This cap joins the barrel of a mortar gun to its body, and lets the user unscrew the barrel by hand for rinsing. The barrel's end, flared to 51.2 mm inside, carries a 54.6 mm collar with three turns of trapezoidal thread, 58 mm over the crests, 3 mm pitch, starting 5.7 mm from the end. On the body's side a 24 mm hexagonal spigot, 5.2 mm long, passes through the cap; a 44 mm steel washer lies on the spigot's end, and a 37 mm rubber ring behind the cap needs 1.2 mm of that length. Pressure pulls the barrel away with up to 1,930 N, air and water must get out past the washer, and 50,000 caps are needed a year in wet, alkaline use.

The cap has to be stiff, stand cement water and give a wet hand some hold, so it is moulded in PA6-GF30.

- The floor is 5.2 - 1.2 = 4 mm thick. The load hangs on the wall, about 7.4 mm outside the washer's edge, and bends the floor to roughly 1,930 x 7.4 / (2π x 22) / (4² / 6) = 39 MPa, which this nylon carries.
- A 24.3 mm hexagonal hole keys the cap on the spigot.
- The bore is 55.2 mm and the thread groove 58.3 mm, so both run with play over the collar.
- Two 2.5 mm vents stand 23.7 mm from the axis, between the washer's edge at 22 mm and the flare at 25.6 mm.
- Six groups of three low ribs give grip and run along the pull of the tool.

The thread is cut after moulding, so the core can draw straight.

The model, in CadQuery:

```python
"""Rear cap."""

from math import radians, tan
import cadquery as cq

PITCH = 3
THREAD_H = 1.7
THREAD_FLANK = 30
THREAD_START = 5.7
TURNS = 3
GROOVE_D, GROOVE_TIP, GROOVE_SPARE = 58.3, 0.6, 1
CAP_D = 62.6
CAP_L = 25
REAR_EDGE = 2.2
CAP_BORE = 55.2
MOUTH_L = 2.5
CAP_FLOOR = 4
REAR_COVE = 0.4
VENT_D, VENT_R = 2.5, 23.7  # air and wash water pass behind the piston
RIB_GROUPS, GROUP_RIBS, RIB_STEP, RIB_R, RIB_H = 6, 3, 9.5, 4, 0.8
REAR_RIBS = 12
DRAFT = 0.9  # of caps and collars
SPIGOT_AF, SPIGOT_PLAY = 24, 0.15  # a hexagon that takes the barrel's torque


def slope(angle):
    return tan(radians(angle))


def turned(*profile):
    """A solid of revolution about Z through (radius, z)."""
    return cq.Workplane("XZ").polyline(profile).close().revolve(360, (0, 0), (0, 1))


def thread(tip_d, tip_w, height, start, turns):
    """Turns of a right-hand trapezoidal ridge, from z = start upward."""
    r, half = tip_d / 2, tip_w / 2 + height * slope(THREAD_FLANK)
    turn = (
        cq.Workplane("XZ")
        .polyline([(r - height, -half), (r, -tip_w / 2), (r, tip_w / 2), (r - height, half)])
        .close()
        .sweep(cq.Wire.makeHelix(PITCH, PITCH, r), isFrenet=True)
    )
    return [
        turn.rotate((0, 0, 0), (0, 0, 1), 360 * start / PITCH).translate((0, 0, start + k * PITCH))
        for k in range(turns)
    ]


def cap_blank(edge, cove):
    """A ribbed cup as moulded, open upward."""
    ro, ri, mouth, lean = CAP_D / 2, CAP_BORE / 2, GROOVE_D / 2 + 0.1, CAP_L * slope(DRAFT)
    cap = turned((0, 0), (ro - lean, 0), (ro, CAP_L), (0, CAP_L))

    rib = cq.Workplane(
        obj=cq.Solid.makeCone(RIB_R - lean, RIB_R, CAP_L, pnt=cq.Vector(ro + RIB_H - RIB_R, 0, 0))
    )
    for group in range(RIB_GROUPS):
        for k in range(GROUP_RIBS):
            angle = group * 360 / RIB_GROUPS + (k - 1) * RIB_STEP
            cap = cap.union(rib.rotate((0, 0, 0), (0, 0, 1), angle))

    cap = cap.cut(turned((ro - lean - edge, 0), (ro + 2, 0), (ro + 2, edge + lean + 2)))

    bore = turned(
        (0, CAP_FLOOR),
        (ri, CAP_FLOOR),
        (ri + lean / 2, CAP_L - MOUTH_L - 1),
        (mouth, CAP_L - MOUTH_L),
        (mouth + 0.05, CAP_L),
        (0, CAP_L),
    )
    return cap.cut(bore.edges("<Z").fillet(cove))


def groove_end(seat):
    """Where the thread ends in a cap in which the barrel comes tight at z = seat."""
    return seat + THREAD_START - GROOVE_SPARE


def make_rear_cap_blank():
    cap = cap_blank(REAR_EDGE, REAR_COVE)

    # keys the cap on the frame's spigot
    across = SPIGOT_AF + 2 * SPIGOT_PLAY
    socket = (
        cq.Workplane("XY")
        .polygon(6, across, circumscribed=True)
        .workplane(offset=CAP_FLOOR)
        .polygon(6, across + 2 * CAP_FLOOR * slope(DRAFT), circumscribed=True)
        .loft()
        .rotate((0, 0, 0), (0, 0, 1), REAR_RIBS)
    )
    cap = cap.cut(socket)

    for y in (VENT_R, -VENT_R):
        cap = cap.cut(
            cq.Workplane(
                obj=cq.Solid.makeCone(VENT_D / 2, VENT_D / 2 + 0.1, CAP_FLOOR, pnt=cq.Vector(0, y, 0))
            )
        )
    return cap


seat = CAP_FLOOR

cap = make_rear_cap_blank()
for turn in thread(GROOVE_D, GROOVE_TIP, THREAD_H, groove_end(seat), TURNS + 2):
    cap = cap.cut(turn)

result = cap
```
